One of these stands under each side of a 90 kg spraying drone and gives it a front and a rear foot. It lies in a plane that leans 7° inward at the top. Positions are in that plane, from the ground line and the drone's mid-length datum.

- Rear socket: its axis starts 229 mm behind and 581 mm up, and runs down and outward at 18° to the plane's upright.
- Front socket: starts 313 mm ahead and 440 mm up, at 12°.
- Both sockets: 28.25 mm bore, from 16 to 58 mm along the axis, with an M5 cross bolt at 38 mm, square to the plane. Each is a loose casting, which slips onto its leg before it is bolted up under the drone's end frame.
- Crossbar clamps grip the legs at 28 mm diameter, 226 mm up at the rear and 271 mm at the front.
- Only the feet may touch the ground.

A hard landing puts 660 N vertically on each foot. Wet fields, fertiliser. We need 60,000 a year.

Two sockets and two clamps of one diameter call for a single 28 mm tube, bent from end to end with no joints. The rear leg is the worse one. At the socket's mouth, 660 N acts about 94 mm off the axis, which gives 62 N·m and about 80 MPa in a 1.5 mm wall. 6061-T6 carries that with a wide margin.

All four bends have a 70 mm radius, 2.5 times the diameter, so one set of tooling makes them. The tube is bent in the T4 temper over a mandrel and aged to T6 afterwards. The lower bends are the feet. Between them the tube climbs at 36° to 110 mm at its centre line, so the drone stands on rounded feet and not on a long runner. A 5.2 mm hole near each end takes the cross bolt. Without a drain, water and fertiliser that seep in at the sockets and bolt holes stay in the feet and corrode the 1.5 mm wall from inside, so each foot has a 5 mm hole through the lower wall. The holes lie in the hoop's plane, so that one hoop serves both sides of the drone. The 7° lean moves the lowest point of the bore 1.5 mm off the hole's centre, which is still within its 2.5 mm radius.

CAD program (CadQuery, mm):

```python
"""Landing hoop, drawn flat in its own plane: x runs ahead from the mid-length datum, y up from the ground line."""

import math
import cadquery as cq

CENTRE = (0, 38, 542)
HINGE_Y = 276
HINGE_RISE = 69
HINGE_LEAN = 6
BEAM_SEAT = 35.5
TRACK, SPLAY, LEG_D, LEG_WALL, BEND_R = 233, 7, 28, 1.5, 70
FOOT_Y, RAMP, HUMP_H = 317, 36, 110
RAKE = {"rear": 18, "front": 12}
LEG_GAP = 16
LEG_BOLT = 38
LEG_BOLT_D = 5.2
FOOT_DRAIN_D = 5  # wide enough to reach the bore's lowest point when the hoop leans to either side


def sin(degrees):
    return math.sin(math.radians(degrees))


def cos(degrees):
    return math.cos(math.radians(degrees))


def tan(degrees):
    return math.tan(math.radians(degrees))


BODY = cq.Location(CENTRE)
HALF = {"rear": BODY, "front": BODY * cq.Location((0, 0, 0), (1, 0, 0), 180)}  # the front half of the frame is the rear half turned over
BEAM = cq.Location((0, -HINGE_Y, HINGE_RISE), (1, 0, 0), HINGE_LEAN)
END = {end: half * BEAM for end, half in HALF.items()}
FORE = {"rear": -1, "front": 1}


def hoop_place(side):
    return cq.Location(cq.Plane((side * TRACK, 0, 0), (0, 1, 0), (cos(SPLAY), 0, side * sin(SPLAY))))


def on_leg(end, height):
    """A point of a leg's centre line in the hoop's plane."""
    foot = LEG_D / 2 / cos(SPLAY) + BEND_R
    return cq.Vector(FORE[end] * (FOOT_Y + BEND_R / cos(RAKE[end]) - (height - foot) * tan(RAKE[end])), height, 0)


def leg_down(end):
    return (on_leg(end, 0) - on_leg(end, 1)).normalized()


def leg_top(end):
    """Where the leg's centre line meets its seat under the end frame, in the hoop's plane."""
    place = END[end].inverse * hoop_place(1)
    low, high = ((place * cq.Location(on_leg(end, h))).toTuple()[0][2] for h in (0, 1))
    return on_leg(end, (FORE[end] * BEAM_SEAT - low) / (high - low))


def hoop_corners():
    """The corners of the hoop's centre line, from the rear leg's top to the front one's."""
    halves, foot = [], LEG_D / 2 / cos(SPLAY) + BEND_R
    for end in FORE:
        ramp = FOOT_Y - BEND_R / sin(RAMP) - (HUMP_H - foot) / tan(RAMP)
        low = foot - (BEND_R / sin(RAMP) + BEND_R / cos(RAKE[end])) / (1 / tan(RAMP) - tan(RAKE[end]))
        halves.append([leg_top(end) + leg_down(end) * (LEG_GAP + 0.4), on_leg(end, low), cq.Vector(FORE[end] * ramp, HUMP_H, 0)])
    return halves[0] + halves[1][::-1]


spots = hoop_corners()
path = cq.Wire.makePolygon(spots).fillet(BEND_R)
hoop = (
    cq.Workplane(cq.Plane(spots[0], (0, 0, 1), spots[1] - spots[0]))
    .circle(LEG_D / 2)
    .circle(LEG_D / 2 - LEG_WALL)
    .sweep(path)
)

# One for the cross bolt of each socket, and a drain through the lower wall of each foot.
bolts = (
    cq.Workplane("XY")
    .pushPoints([leg_top(end) + leg_down(end) * LEG_BOLT for end in FORE])
    .circle(LEG_BOLT_D / 2)
    .extrude(LEG_D / 2 + 1, both=True)
)
drains = (
    cq.Workplane("XZ")
    .pushPoints([(-FOOT_Y, 0), (FOOT_Y, 0)])
    .circle(FOOT_DRAIN_D / 2)
    .extrude(-5)
)

result = hoop.cut(bolts).cut(drains)
```
